Design the top plate of a crane-hung grab, by which the whole grab hangs from the crane's rotator. Datum: the centre of the rotator face, X across the jaws, Y along their pins.

- Above: the rotator, with six M20 bolts on a 280 circle, two of them on Y, and a centring spigot 200 in diameter and 20 long. Two hoses come down its centre.
- Below: a column tube, 245 outside and 195 inside, on the centre. Four upright lugs, 40 thick, stand at Y = ±55. Their top edges run from X = ±132 to ±212.

The grab and its load weigh 4,780 kg, with a hoisting factor of 1.2. The cylinders also push the lugs up with at most 153 kN a side, shared with the column. The plate is welded to its neighbours below, which can dish it. Outdoor use; 25 a year.

Hanging load is small: 56 kN over six bolts, 9.4 kN each. The lugs decide the outline. A 360 round covers the bolt circle, and two ears, 424 over their ends and 154 wide, reach out over the lugs' top edges.

I cut it by plasma from S355 plate. The face, recess and threads get their last cut after welding, so the blank starts thicker and finishes at 35.

Four of the bolts come down right beside the lugs, where no nut fits. All six holes are therefore tapped from above and blind: 24 of thread, 1.2 times the bolt's diameter, in a drilling 28 deep. A 6.6 hole runs on through each and takes the screws that hold the blank on the mill.

The recess is 200 across and 22 deep, 2 more than the spigot. The bore of 190 passes the hoses and leaves the column's wall fully covered. Both have a lead-in of 1.

The part in FreeCAD (millimetres):

```python
"""Flange."""

import math

import FreeCAD as App
import Part
from FreeCAD import Vector

LEAD_IN = 1  # chamfer round the upper edges of the recess and the bore
EDGE = 0.5  # broken edges of turned pieces and cut plates, for hands and paint
FLANGE_T, FLANGE_D, FLANGE_BORE = 35, 360, 190
FLANGE_EAR, FLANGE_NECK, FLANGE_BLEND = (212, 77), (197, 85), 43  # ear's corner, end of the hollow blend, angle at its start
SPIGOT_D, SPIGOT_DEEP = 200, 22  # recess for the rotator's spigot
ROTATOR_PCD, ROTATOR_BOLTS, ROTATOR_M = 280, 6, 20  # rotator flange: 6 x M20 on PCD 280
ROTATOR_PITCH, ROTATOR_TAP, ROTATOR_DRILL, CLAMP_HOLE = 2.5, 24, 28, 6.6  # blind, as four lie over the lugs; the small hole holds the blank on the mill


def rim_edges(part):
    """The outer edges of a piece's two end faces."""
    faces = sorted(part.Faces, key=lambda face: face.CenterOfMass.z)
    return faces[0].OuterWire.Edges + faces[-1].OuterWire.Edges


def turned(profile):
    """A solid turned about Z from (radius, z) points."""
    points = [Vector(r, 0, z) for r, z in profile]
    face = Part.Face(Part.makePolygon(points + points[:1]))
    return face.revolve(Vector(0, 0, 0), Vector(0, 0, 1), 360)


# hollow blend, tangent to the rim at its start
angle = math.radians(FLANGE_BLEND)
outward = Vector(math.cos(angle), math.sin(angle), 0)
start = outward * (FLANGE_D / 2)
neck = Vector(FLANGE_NECK[0], FLANGE_NECK[1], 0)
ear = Vector(FLANGE_EAR[0], FLANGE_EAR[1], 0)
chord = neck - start
blend_radius = chord.dot(chord) / (2 * chord.dot(outward))
centre = start + outward * blend_radius
to_middle = (start + neck) * 0.5 - centre
middle = centre + to_middle * (blend_radius / to_middle.Length)

edges = []
for x in (1, -1):
    for y in (1, -1):
        a, b, c, d = [Vector(x * p.x, y * p.y, 0) for p in (start, middle, neck, ear)]
        edges.append(Part.Arc(a, b, c).toShape())
        edges.append(Part.LineSegment(c, d).toShape())
    edges.append(Part.LineSegment(Vector(x * ear.x, ear.y, 0), Vector(x * ear.x, -ear.y, 0)).toShape())
for y in (1, -1):
    rim = Part.Arc(Vector(-start.x, y * start.y, 0), Vector(0, y * FLANGE_D / 2, 0), Vector(start.x, y * start.y, 0))
    edges.append(rim.toShape())

outline = Part.Wire(Part.sortEdges(edges)[0])
flange = Part.Face(outline).extrude(Vector(0, 0, -FLANGE_T))
flange = flange.makeChamfer(EDGE, rim_edges(flange))

bore = turned([
    (0, 0),
    (SPIGOT_D / 2 + LEAD_IN, 0),
    (SPIGOT_D / 2, -LEAD_IN),
    (SPIGOT_D / 2, -SPIGOT_DEEP),
    (FLANGE_BORE / 2 + LEAD_IN, -SPIGOT_DEEP),
    (FLANGE_BORE / 2, -SPIGOT_DEEP - LEAD_IN),
    (FLANGE_BORE / 2, -FLANGE_T),
    (0, -FLANGE_T),
])
flange = flange.cut(bore)

drill_radius = (ROTATOR_M - ROTATOR_PITCH) / 2
bolt_hole = turned([
    (0, 0),
    (ROTATOR_M / 2 + EDGE, 0),
    (ROTATOR_M / 2, -EDGE),
    (ROTATOR_M / 2, -ROTATOR_TAP),
    (drill_radius, -ROTATOR_TAP),
    (drill_radius, -ROTATOR_DRILL),
    (CLAMP_HOLE / 2, -ROTATOR_DRILL),
    (CLAMP_HOLE / 2, -FLANGE_T),
    (0, -FLANGE_T),
])
for i in range(ROTATOR_BOLTS):
    angle = math.radians(90 + i * 360 / ROTATOR_BOLTS)
    position = Vector(math.cos(angle), math.sin(angle), 0) * (ROTATOR_PCD / 2)
    flange = flange.cut(bolt_hole.translated(position))

result = flange
Part.show(result)
```
